- Design the nose tip of a life-size android face, with two nostrils. It is a separate piece in another colour than the skull.
- Datum: the neck joint's centre; z up, the face looks to -y.
- It sits on the face shell, whose surface is supplied. On the centre line that lies at y = -94.9, -95.7 and -94.6 at z = 38, 47 and 56. At z = 47 it falls back by about 4.5 mm at 8 mm to either side.
- The shell is 2 mm thick and has a 2.5 mm hole along y at x = 0, z = 46.
- The mouth's opening begins below z = 30 to 34, so the shell gives no support there.
- A moving upper lip rises to z = 26.2.
- A screwdriver needs a well at z = 65, free down to z = 62.
- Load: a curious finger. Indoors.
- 40,000 a year.

ABS, moulded in its own colour, needs no paint and glues well to a plastic face.

The nose runs from about z = 28 to 55, which clears the raised lip by nearly 2 mm and the screw's well by 7. It is about 20 mm wide at the nostrils and stands about 8.5 mm proud of the face there.

A solid lump of that size would sink as it cools, so it is a shell with a 1.6 mm wall. Its back is cut to the face's own surface, less 0.08 mm for glue, but the wall keeps that fit only in a strip about 0.3 mm wide along each side, above z = 43. Farther out, where the face falls away behind it, the back is cut off flat, so the rim ends blunt and not in a feather edge. The gap under it widens to over 1 mm at the outside. A thin glue would hold by the strips and the peg alone, so the nose needs a gap-filling one, such as a two-part acrylic, along both sides of the rim and on the peg.

A 2.4 mm peg at the back enters the hole and places the nose while the glue sets. The nostrils are rounded openings, about 4.5 mm wide below and 3.2 above where they meet the nose's surface, whose sides taper by 12° so that they leave the mould with the front. Two 1 mm holes lie on the centre line.

The model, in FreeCAD:

```python
"""Nose."""

import math
import FreeCAD as App
import Part
from FreeCAD import Vector

SIDES = (1, -1)  # the figure's left, then its right
GLUE_LINE = 0.08
OVERRUN = 6  # each contour is widest this far past its seam, which leaves draft there
SKIN_LEAN = 0.03
SKULL_SEAM = 14
FACE_ROWS = (
    (-54, 62, 48, 2), (-32, 59, 49, 2), (-15, 58, 52, 2), (-4, 60, 78, 2.3), (4, 62, 99, 2.7), (20, 65, 103, 2.8), (38, 69, 100, 3.1),
    (56, 73, 96, 3.1),
    (76, 78, 96, 3), (98, 80, 104, 2.7), (120, 79, 105, 2.2), (142, 73, 97, 2), (162, 59, 81, 2), (178, 40, 56, 2), (186, 19, 23, 2),
    (187, 5, -2, 2))
FACE_RELIEF = (
    (0, 52, 11, 26, 12),  # nose
    (0, 86, 17, 16, 8),  # its bridge
    (46, 45, 22, 22, 9),  # cheek bones
    (24, 32, 11, 16, -4),  # folds beside the nose
    (35, 105, 24, 14, 4),  # brow ridges
    (64, 102, 10, 22, -3))  # temples
NOSE_BACK, NOSE_TOP, NOSE_WALL = -84, 55, 1.6
NOSE_LAND = ((-80, 24), (-92.4, 24), (-90.5, 35), (-93.5, 49), (-93.5, 62), (-80, 62))
NOSE_ROWS = ((27, 4, -2, 2), (28, 7, 10, 2.1), (31, 11, 19, 2.3), (37, 12, 20, 2.5), (43, 10, 18, 2.6), (49, 8, 16, 2.8), (54, 8, 14, 2.8),
    (60, 8, 13, 2.8))
NOSTRIL = ((5, 35.5, 2.8), (4, 43.5, 2.3))  # x, z, radius of its ends
NOSE_PEG_Z, NOSE_PEG_D, NOSE_DIMPLES = 46, 2.4, (42, 50.5)


def stride(centre, radius, angle):
    """The point at this distance and angle from the centre."""
    return centre[0] + radius * math.cos(math.radians(angle)), centre[1] + radius * math.sin(math.radians(angle))


def heading(start, end):
    return math.degrees(math.atan2(end[1] - start[1], end[0] - start[0]))


def mirrored(points, side=-1):
    return [(side * p[0], *p[1:]) for p in points]


def arm(a, b, y, inset=0):
    """A lever's outline at this y: two circles (x, z, radius) joined by their tangents."""
    way, spread = heading(a, b), math.degrees(math.acos((a[2] - b[2]) / math.dist(a[:2], b[:2])))

    def at(eye, angle):
        x, z = stride(eye, eye[2] - inset, angle)
        return Vector(x, y, z)

    a_low, a_high = at(a, way - spread), at(a, way + spread)
    b_low, b_high = at(b, way - spread), at(b, way + spread)
    return Part.Wire([
        Part.LineSegment(a_low, b_low).toShape(),
        Part.Arc(b_low, at(b, way), b_high).toShape(),
        Part.LineSegment(b_high, a_high).toShape(),
        Part.Arc(a_high, at(a, way + 180), a_low).toShape()])


def peg(z, diameter, start, end):
    """A round pin from y = start forward to y = end."""
    return Part.makeCylinder(diameter / 2, start - end, Vector(0, start, z), Vector(0, -1, 0))


def blend(rows, per_row):
    """Stations along the cubic B-spline that the rows steer."""
    ends = [[2 * a - b for a, b in zip(rows[i], rows[j])] for i, j in ((0, 1), (-1, -2))]
    net, stations = [ends[0], *rows, ends[1]], []
    for i in range((len(rows) - 1) * per_row + 1):
        k = min(i // per_row, len(rows) - 2)
        t = i / per_row - k
        weights = ((1 - t) ** 3, 3 * t**3 - 6 * t * t + 4, 3 * (t + t * t - t**3) + 1, t**3)
        stations.append([sum(w * v for w, v in zip(weights, column)) / 6 for column in zip(*net[k : k + 4])])
    return stations


def contour(z, half, depth, full, relief, count):
    """Points across one level of a skin, from the figure's right to its left, closest together in the middle."""
    turns = [k * math.pi / 400 for k in range(201)]
    reach = [(depth + OVERRUN) * round(math.cos(t), 12) ** (2 / full) for t in turns]
    fine = [((half - SKIN_LEAN * r) * math.sin(t) ** (2 / full), OVERRUN - r) for t, r in zip(turns, reach)]
    run = [0]
    for a, b in zip(fine, fine[1:]):
        run.append(run[-1] + math.dist(a, b))
    points = []
    for k in range(count + 1):
        s = run[-1] * (0.6 + 0.4 * k / count) * k / count
        i = min(sum(r <= s for r in run), len(run) - 1) - 1
        x, y = (a + (b - a) * (s - run[i]) / (run[i + 1] - run[i]) for a, b in zip(fine[i], fine[i + 1]))
        swell = sum(rise * math.exp(-(((x - middle) / wide) ** 2) - ((z - at_z) / high) ** 2) for at_x, at_z, wide, high, rise in relief
            for middle in {at_x, -at_x})
        points.append(Vector(x, y - swell * math.tanh((OVERRUN - y) / 40), z))
    return [Vector(-p.x, p.y, p.z) for p in points[:0:-1]] + points


def skin(rows, relief=(), inset=0, seam=0):
    """The solid under a sculpted skin, or under the surface that lies inset below it, closed flat at the seam's y."""
    net = [contour(*row, relief, 20 if relief else 10) for row in blend(rows, 2)]
    sections = []
    for i, row in enumerate(net):
        below, above = net[max(i - 1, 0)], net[min(i + 1, len(net) - 1)]
        across = [row[min(k + 1, len(row) - 1)] - row[max(k - 1, 0)] for k in range(len(row))]
        points = [p - way.cross(up - down).normalize() * inset for p, way, up, down in zip(row, across, above, below)]
        if i in (0, len(net) - 1):
            points = [Vector(p.x, p.y, points[len(row) // 2].z) for p in points]
        points[0].y = points[-1].y = OVERRUN
        curve = Part.BSplineCurve()
        curve.interpolate(Points=points, Parameters=[float(k) for k in range(len(points))])
        sections.append(Part.Wire([curve.toShape(), Part.LineSegment(points[-1], points[0]).toShape()]))
    body = Part.makeLoft(sections, True, False, False, 8)
    body = body.cut(Part.makeBox(400, 50, 400, Vector(-200, 0, -200)))
    return body.translated(Vector(0, seam, 0))


def face_body(inset=0):
    return skin(FACE_ROWS, FACE_RELIEF, inset, SKULL_SEAM)


def nose_body(inset=0):
    return skin(NOSE_ROWS, (), inset, NOSE_BACK)


nose = nose_body().cut(nose_body(NOSE_WALL))
nose = nose.cut(Part.makeBox(100, 100, 50, Vector(-50, -150, NOSE_TOP)))
land = Part.makePolygon([Vector(-15, y, z) for y, z in (*NOSE_LAND, NOSE_LAND[0])])
nose = nose.cut(Part.Face(land).extrude(Vector(30, 0, 0)))
nose = nose.cut(face_body(-GLUE_LINE))
nose = nose.fuse(peg(NOSE_PEG_Z, NOSE_PEG_D, -93, -105).common(nose_body(NOSE_WALL / 2))).removeSplitter()
for side in SIDES:
    eyes = mirrored(NOSTRIL, side)
    narrowing = (104 - 95) * math.tan(math.radians(12))
    nose = nose.cut(Part.makeLoft([arm(*eyes, -104), arm(*eyes, -95, narrowing)], True, True))
for z in NOSE_DIMPLES:
    nose = nose.cut(peg(z, 1, NOSE_BACK, -110))

result = nose.removeSplitter()
Part.show(result)
```
